- Holds the necks of two gas accumulators above a robot's balancing cylinder
- Datum: the cylinder's axis; x sideways, y up, in a plane square to the axis
- Accumulators: necks at (±88, 150), thread M24 x 1.5, with a shoulder 36 mm across flats on one side and a lock nut 32 mm across flats on the other; 14.5 kg each, their bodies carried by a second support 340 mm behind, in which they can slide lengthways
- Port block: flat face from y 64 to 98 and x −73 to 73, with M8 threads at (±36, 81)
- A bursting disc plug, 330 bar, with a 17 mm collar sits in that face at (0, 81); it must stay removable, and its outlet open
- Two 12 mm tie rods pass at (±42, 46)
- Swings and shakes with the robot; hosed down
- 800 a year

All the interfaces lie in one plane, so a flat plate will do, laser cut from 6 mm S235 and painted black.

A foot bolts across the port block's face with two M8 screws, and two straight arms rise from it to the necks. Each arm is about 48 mm wide. Round a 24.5 mm neck hole that leaves 12 mm of steel on every side, and the whole lock nut, 37 mm over its corners, bears on the plate. The arm ends are rounded to 22 mm to follow the hole.

The lower edge stops at y 58, which is 6 mm above the tie rods. A 20 mm hole in the middle lets the plug and its collar come out with the yoke in place, and keeps the bursting disc's outlet open. The second support takes about two thirds of each accumulator's weight, so crosswise the plate mainly keeps the necks in line. Lengthways it holds them alone. If a hard stop gives 3 g, each neck pushes with 430 N, 86 mm from its screw. That is 37 N m, or 155 MPa in the 40 mm of steel beside the screw hole, against a yield point of 235 MPa, so the plate needs no bend or rib.

CAD program (build123d, mm):

```python
"""Accumulator yoke. x and y are the brief's, and z = 0 is the accumulators' side.
The reducer, bearings, belts, motors and shafts below are the robot's, and don't shape this plate."""

import math
from typing import NamedTuple
from build123d import *

WAYS = {"+X": ((0, 1, 0), (1, 0, 0)), "-X": ((0, -1, 0), (-1, 0, 0)), "+Y": ((1, 0, 0), (0, 1, 0)),
        "-Y": ((1, 0, 0), (0, -1, 0)), "+Z": ((1, 0, 0), (0, 0, 1)), "-Z": ((1, 0, 0), (0, 0, -1))}
PITCH = {3: 0.5, 4: 0.7, 5: 0.8, 6: 1, 8: 1.25, 10: 1.5, 12: 1.75, 16: 2, 20: 2.5, 24: 3}
CLEARANCE = {3: 3.2, 4: 4.5, 5: 5.5, 6: 6.6, 8: 9, 10: 11, 12: 13.5, 16: 17.5, 20: 22}
HEAD = {3: 5.5, 4: 7, 5: 8.5, 6: 10, 8: 13, 10: 16, 12: 18, 16: 24, 20: 30}  # ISO 4762
UP = (Align.CENTER, Align.CENTER, Align.MIN)
DRILL_POINT = 140


def facing(way, x=0, y=0, z=0):
    """The place at x, y, z whose own Z points that way."""
    return Plane((x, y, z), *WAYS[way]).location


def polar(radius, angle):
    return radius * math.cos(math.radians(angle)), radius * math.sin(math.radians(angle))


def ring(radius, count, start=None):
    """Evenly spaced spots; they straddle the X axis unless a start is given."""
    return [polar(radius, (180 / count if start is None else start) + k * 360 / count) for k in range(count)]


def grid(xs, ys):
    return [(x, y) for x in xs for y in ys]


CENTRE = [(0, 0)]


class Holes(NamedTuple):
    """Holes that go down from a plane: through, blind, reamed, tapped or tapped through. A sink (diameter, height) stands above it."""
    at: Location
    spots: list
    d: float
    depth: float
    kind: str = "through"
    sink: tuple = None
    fine: float = None
    deep: float = None
    point: float = DRILL_POINT

    @property
    def pitch(self):
        return self.fine or PITCH[self.d]

    @property
    def drilled(self):
        """Diameter and full depth of the drill."""
        if self.kind.startswith("tapped"):
            return self.d - self.pitch, self.deep or self.depth + 2 * self.pitch * (self.kind == "tapped")
        return (self.d - 0.3, self.depth + 2) if self.kind == "reamed" else (self.d, self.depth)


class Bolts(NamedTuple):
    """Cap screws across a joint face, whose Z points to their heads."""
    at: Location
    spots: list
    d: int
    length: int
    grip: float

    def placed(self, place):
        return self._replace(at=place * self.at)

    def tapped(self, through=None):
        depth = through or math.ceil(self.length - self.grip + 1.6 * PITCH[self.d])
        return Holes(self.at, self.spots, self.d, depth, "tapped through" if through else "tapped")

    def clear(self, sink=0):
        return Holes(self.at * Pos(0, 0, self.grip), self.spots, CLEARANCE[self.d], self.grip, sink=(HEAD[self.d] + 2, sink) if sink else None)


class Turned(NamedTuple):
    """A turned piece from z = 0: steps (diameter, up to z) outside and inside, grooves (diameter, z, width), middles of keyways."""
    outer: list
    inner: list = ()
    grooves: list = ()
    keyways: list = ()
    key_length: int = 18

    @property
    def length(self):
        return self.outer[-1][1]


class Reducer(NamedTuple):
    """A cycloidal reducer. Its output face lies on z = 0, its body below; `seat` and `gear` are depths under that face."""
    ratio: int
    rated: int
    kg: int
    carrier: float
    body: float
    flange: float
    length: float
    seat: float
    thick: float
    nose: float
    spigot: float
    gear: tuple
    case_bolts: Bolts
    carrier_bolts: Bolts


class Belt(NamedTuple):
    """Teeth of the belt and of its two pulleys, their centre distance, and where its tension roller is screwed on: along and aside from the small pulley."""
    teeth: int
    small: int
    large: int
    centres: float
    roller: tuple


A2_OUT = 500
A2_UP = 1045
LINK_LENGTH = 1300
A4_OFFSET = 55
FOREARM = 1025
LINK_LEAN = 21
ARM_RISE = 10
LINK = Pos(A2_OUT, 0, A2_UP) * Rot(0, -LINK_LEAN, 0)
ELBOW = LINK * Pos(0, 0, LINK_LENGTH) * Rot(0, LINK_LEAN - ARM_RISE, 0)
ARM = ELBOW * Pos(0, 0, A4_OFFSET)
WRIST = ARM * Pos(FOREARM, 0, 0)
BELOW_ARM = Pos(0, 0, -A4_OFFSET)
A5 = Reducer(120, 3400, 42, 200, 236, 286, 124, 92, 22, 5, 80, (90, 119), Bolts(Pos(0, 0, -92), ring(130.5, 20), 8, 35, 22), Bolts(Pos(), ring(86, 18), 10, 45, 28))
BEARINGS = {"6002": (15, 32, 9), "6302": (15, 42, 13), "6005": (25, 47, 12), "6205": (25, 52, 15), "6908": (40, 62, 12),
            "6405": (25, 80, 21), "6009": (45, 75, 16), "6914": (70, 100, 16)}
TUBE_NEEDLES = (25, 37, 17)  # RNA4904
PULLEY_RACE, PULLEY_NEEDLES = (25, 30, 18), (30, 42, 17)  # the two rings of a sealed NA4905
SHAFT_CLIPS = {15: (14.3, 1, 3.6), 25: (23.9, 1.2, 4.2), 45: (42.5, 1.75, 6), 70: (67, 2.5, 8.1)}  # DIN 471: groove, thickness, lug


def clip_groove(d, z, way=1):
    """The groove of a shaft circlip that lies against z, on that side of it."""
    groove, thick, _ = SHAFT_CLIPS[d]
    return groove, z if way > 0 else z - thick - 0.1, thick + 0.1


A1_MOTOR_FACE = 545
A2_MOTOR_FACE = -20
A1_MOTOR = facing("-Z", z=A1_MOTOR_FACE) * Rot(0, 0, 180)
A2_MOTOR = facing("-Y", A2_OUT, A2_MOTOR_FACE, A2_UP) * Rot(0, 0, 180)
A4_BELT, A5_BELT = Belt(69, 24, 32, 159.5, (79.8, -44)), Belt(65, 24, 24, 159.8, (79.9, -38.1))
A5_WRIST_BELT, A6_WRIST_BELT = Belt(108, 24, 48, 284.2, (63.3, 49.7)), Belt(91, 24, 48, 213.6, (64, -45.9))
PULLEY_FACE = 22
PULLEY_FLANGE = 3
INNER_BELT_Y = -143
OUTER_BELT_Y = -177
ARM_REAR = -255
ARM_FAR = 150
MOTOR_ZS = (-A4_BELT.centres, A5_BELT.centres)
A3_MOTOR = BELOW_ARM * facing("-Y", y=ARM_FAR) * Rot(0, 0, 180)
WRIST_MOTORS = [facing("+X", ARM_REAR, 0, z) for z in (*MOTOR_ZS, 0)]  # A4, A5, A6
A5_FACE = 180
CROSS_X = (-A5_WRIST_BELT.centres, -A6_WRIST_BELT.centres)
MITRE_FRONT = 21
MITRE_END = 42
MESH_TURN = 45
SHAFT_TIP = 17
SPACER = 8
GEAR_BEARING, PULLEY_BEARING = MITRE_END + SPACER, 114  # near faces of a cross shaft's bearings: the balls locate it, the needles take its belt's pull
PULLEY_HUB, NEEDLE_INSET = PULLEY_BEARING + PULLEY_RACE[2], (PULLEY_RACE[2] - PULLEY_NEEDLES[2]) / 2
BELT_FLOOR = -130
CARTRIDGE_DEPTH = 86
BALL_SUNK, NEEDLE_SEAT = (z + BELT_FLOOR + CARTRIDGE_DEPTH for z in (GEAR_BEARING, PULLEY_HUB - NEEDLE_INSET))
BLOCK_SEAT, TRUNNION_SEAT = (BALL_SUNK + BEARINGS[name][2] for name in ("6005", "6205"))
TRUNNION_PLACE = facing("-Y", y=BELT_FLOOR + CARTRIDGE_DEPTH)
TRUNNION = Turned([(70, 54), (140, 70), (78, 74.5), (70.018, 98.5)], [(52, TRUNNION_SEAT), (PULLEY_NEEDLES[1], NEEDLE_SEAT), (38, 94), (54, 98.5)], [clip_groove(70, 90.5)])


def cross_shaft(hub_y, hub, hollow=False):
    """From the gear's end: gear seat, collar between the bearings, seat for a pulley's hub of this length. A circlip holds each."""
    gear, pulley = MITRE_FRONT - SHAFT_TIP, -hub_y - SHAFT_TIP
    end = pulley + hub + (3.5 if hollow else 4)
    return Turned([(D25, GEAR_BEARING + BEARINGS["6205" if hollow else "6005"][2] - SHAFT_TIP), (30, PULLEY_BEARING - SHAFT_TIP), (D25, end)], [(21, 3), (17, end)] if hollow else (),
                  [clip_groove(25, gear, -1), clip_groove(25, pulley + hub)], [gear + 11, pulley + 10])


D25 = 25.012
D45 = 45.015
LAND45 = 44.99
PULLEY_LENGTH = PULLEY_FLANGE + PULLEY_FACE
COUPLING_GAP = 8
A6_INPUT_SHAFT = Turned([(D25, 54), (32, 130), (19, 148), (24, 178)], (), [clip_groove(25, MITRE_FRONT - SHAFT_TIP, -1)], [15])
A4_PULLEY_SHAFT = Turned([(36, 106), (D25, 151)], [(21.6, 38), (0, 151)], (), [118])
A5_PULLEY_SHAFT = Turned([(36, 72), (D25, 151)], [(21.6, 38), (0, 151)], (), [84])
A4_TUBE_X = -145.5
A5_TUBE_X = -176
A6_SHAFT_X = -204
A4_TUBE = Turned([(LAND45, 37), (D45, 56), (48, 540), (50, 562.5), (D45, 579), (LAND45, 665.5)], [(36.985, TUBE_NEEDLES[2]), (35, 658.5), (37, 665.5)],
                 [clip_groove(45, z, way) for z, way in ((7.5, -1), (7.5 + PULLEY_LENGTH, 1), (578.5, 1))], [20.5, 647.5])
A5_TUBE = Turned([(D25, 899.8)], [(21, 3), (17, 180), (16.7, 874), (17, 899.8)], [clip_groove(25, z, way) for z, way in ((4, -1), (4 + PULLEY_LENGTH, 1), (895.8, 1))], [16, 884.8])
A6_SHAFT = Turned([(15, 1068.5)], (), [clip_groove(15, z, way) for z, way in ((25, 1), (973.4, -1), (994.4, 1), (1056, -1), (1065, 1))], [13, 984])
A5_CROSS_SHAFT, A6_CROSS_SHAFT = (cross_shaft(y + PULLEY_FLANGE, PULLEY_LENGTH) for y in (OUTER_BELT_Y, INNER_BELT_Y))
A6_HOLLOW_SHAFT = cross_shaft(-PULLEY_HUB, 21, True)
A5_THROUGH_PLACE = facing("-Y", y=A5_FACE - A5.gear[0])
A5_THROUGH_SHAFT = Turned([(15, 295)], (), [clip_groove(15, 249, -1), clip_groove(15, 292)], [17, 278], 25)
BOTTLE_Y = 88
BOTTLE_Z = 150
BOTTLE_SPOTS = grid((-BOTTLE_Y, BOTTLE_Y), (BOTTLE_Z,))
MANIFOLD_XS = (478, 555)
GALLERY_Z = 81
UNION_THREAD = (24, 1.5)
YOKE_SHEET, YOKE_OUTLINE = 6, [(-49, 58, 6), (49, 58, 6), (122, 155, 22), (83, 184, 22), (23, 104, 12), (-23, 104, 12), (-83, 184, 22), (-122, 155, 22)]  # carries the bottles' necks
YOKE_BOLTS = Bolts(facing("-X", MANIFOLD_XS[0]), grid((-36, 36), (GALLERY_Z,)), 8, 20, YOKE_SHEET)


def outline(points, at=Location()):
    """A closed outline through (x, y), or (x, y, corner radius)."""
    with BuildSketch() as sketch:
        turning = sum(a[0] * b[1] - a[1] * b[0] for a, b in zip(points, [*points[1:], points[0]]))
        Polygon(*[p[:2] for p in (points if turning > 0 else points[::-1])], align=None)
        for x, y, radius in (p for p in points if len(p) == 3):
            fillet(sketch.vertices().sort_by_distance((x, y, 0))[0], radius)
    return at * sketch.face()


def slab(points, at, height, taper=0, mode=Mode.ADD):
    extrude(outline(points, at), height, taper=taper, mode=mode)


def boss(at, d, height, spots=CENTRE, mode=Mode.ADD):
    """Round bosses that rise from a plane, or go down from it if the height is negative."""
    with Locations(*[at * Pos(x, y, min(height, 0)) for x, y in spots]):
        Cylinder(d / 2, abs(height), align=UP, mode=mode)


def plate(points, thickness, *holes):
    """A flat piece with holes (diameter, spots)."""
    with BuildPart() as part:
        slab(points, Pos(), thickness)
        for d, spots in holes:
            boss(Pos(), d, thickness, spots, Mode.SUBTRACT)
    return part.part


def at(place, z):
    return place * Pos(0, 0, z)


motors = {"A1": A1_MOTOR, "A2": A2_MOTOR, "A3": ARM * A3_MOTOR, "A4": ARM * WRIST_MOTORS[0], "A5": ARM * WRIST_MOTORS[1], "A6": ARM * WRIST_MOTORS[2]}
a4_pulley_shaft, a5_pulley_shaft = at(motors["A4"], COUPLING_GAP), at(motors["A5"], COUPLING_GAP)
a4_tube, a5_tube, a6_shaft = (ARM * facing("+X", x) for x in (A4_TUBE_X, A5_TUBE_X, A6_SHAFT_X))
a5_cross, a6_cross, a6_hollow = (WRIST * facing("-Y", x) * Rot(0, 0, MESH_TURN) for x in (*CROSS_X, 0))
a6_input, a5_through = WRIST * facing("+X"), WRIST * A5_THROUGH_PLACE
shafts = {25: {"A4 pulley shaft": (A4_PULLEY_SHAFT, a4_pulley_shaft), "A5 pulley shaft": (A5_PULLEY_SHAFT, a5_pulley_shaft), "A5 drive tube": (A5_TUBE, a5_tube),
               "A5 cross shaft": (A5_CROSS_SHAFT, at(a5_cross, SHAFT_TIP)), "A6 cross shaft": (A6_CROSS_SHAFT, at(a6_cross, SHAFT_TIP)),
               "A6 hollow shaft": (A6_HOLLOW_SHAFT, at(a6_hollow, SHAFT_TIP)), "A6 input shaft": (A6_INPUT_SHAFT, at(a6_input, SHAFT_TIP))},
          45: {"A4 drive tube": (A4_TUBE, a4_tube)}, 15: {"A6 drive shaft": (A6_SHAFT, a6_shaft), "A5 through shaft": (A5_THROUGH_SHAFT, a5_through)},
          70: {"Trunnion": (TRUNNION, WRIST * TRUNNION_PLACE)}}
clips, clips_of = {d: [] for d in shafts}, {}
for d, row in shafts.items():
    for name, (shape, place) in row.items():
        clips_of[name] = [f"Shaft circlip {d}-{len(clips[d]) + n + 1}" for n in range(len(shape.grooves))]
        clips[d] += [at(place, z + 0.05) for _, z, _ in shape.grooves]

result = plate(YOKE_OUTLINE, YOKE_SHEET, (UNION_THREAD[0] + 0.5, BOTTLE_SPOTS), (CLEARANCE[YOKE_BOLTS.d], YOKE_BOLTS.spots), (20, [(0, GALLERY_Z)]))
```
